This outer tube of a robot's telescopic forearm is bonded into the elbow at one end and into a clamp ring at the other, and a slide 29.9 mm across moves inside it. From its end face in the clamp: the clamp's 35.1 mm bore covers the first 30 mm; an M6 thumb screw passes through at 13 mm; a quarter turn round, a key 6 mm wide and 25 mm long is centred at 15 mm, standing from 13.25 to 17.25 mm radius; and the elbow's 35.1 mm socket is 18 mm deep, with its floor at 145 mm. The slide can come within about 1 mm of that floor, the joint carries 30 N m in twist or 52 N m in bending, people handle it all day, and 60 are made a year.

Drawn aluminium tube of 35 × 3 mm already has the outside that both sockets want. Its 29 mm bore is too small and not true enough for a slide, so it is bored from both ends to 30 mm. That leaves 0.1 mm of play and a 2.5 mm wall, and the bore runs the full 145 mm because the slide nearly reaches the elbow.

The key lies in a window cut through the wall. Twist puts 30 / 0.0161 = 1.9 kN on its flank, about 44 MPa over 2.25 × 19 mm, well within 6061-T6. The clamp covers the window and keeps the key in.

Bending is mild: 52 N m on a section modulus of 1940 mm³ is 27 MPa. The screw hole is 6.6 mm, clear of the thread, since the clamp holds the thumb screw. Anodising protects the handled surface.

The part in build123d (millimetres):

```python
"""Forearm tube. z = 0 is the shoulder's elevation axis, with the elbow straight, and z points toward the elbow.
The tube's end face in the clamp is at z = -520; FORE_END is the clamp's outer face, 5 mm beyond it, from which CLAMP_SCREW and SLIDE_KEY_Z are measured."""

from build123d import *

ARM_TUBE_D = 35
ARM_TUBE_BORE = 30
CLAMP_LIP = 5
CLAMP_SCREW = 18
SLIDE_KEY_W = 6
SLIDE_KEY_L = 25
SLIDE_KEY_Z = 20
KEY_WINDOW_W = SLIDE_KEY_W + 0.04
ELBOW_Z = -345
TONGUE_FLOOR = 30
FORE_END = -525
CLEAR = {3: 3.4, 4: 4.5, 5: 5.5, 6: 6.6, 8: 9, 10: 11}
X, Y, Z = Vector(1, 0, 0), Vector(0, 1, 0), Vector(0, 0, 1)
BELOW = (Align.CENTER, Align.CENTER, Align.MAX)


def at(point, way=Z, across=None):
    """A place whose z axis points along way."""
    return Plane(origin=point, x_dir=across, z_dir=way).location


def holes(points, d, depth, way=Z, lead=0):
    """Holes in a face that looks along way; lead is a chamfer at the mouth."""
    with Locations(*[at(p, way) for p in points]):
        Cylinder(d / 2, depth, align=BELOW, mode=Mode.SUBTRACT)
        if lead:
            Cone(d / 2, d / 2 + lead, lead, align=BELOW, mode=Mode.SUBTRACT)


def arm_tube(d, bore, top, end):
    with Locations((0, 0, top)):
        Cylinder(d / 2, top - end, align=BELOW)
        Cylinder(bore / 2, top - end, align=BELOW, mode=Mode.SUBTRACT)


def key_window(end):
    """The key lies in the tube's wall, under the clamp."""
    with BuildSketch(Plane((0, ARM_TUBE_D / 2, end + SLIDE_KEY_Z), Z, Y)) as slot:
        SlotCenterToCenter(SLIDE_KEY_L - SLIDE_KEY_W, KEY_WINDOW_W)
    extrude(slot.sketch, -5, mode=Mode.SUBTRACT)


FORE_SCREW_Z = FORE_END + CLAMP_SCREW

with BuildPart() as tube:
    arm_tube(ARM_TUBE_D, ARM_TUBE_BORE, ELBOW_Z - TONGUE_FLOOR, FORE_END + CLAMP_LIP)
    holes([(ARM_TUBE_D / 2, 0, FORE_SCREW_Z)], CLEAR[6], 6, X)
    key_window(FORE_END)

result = tube.part
```
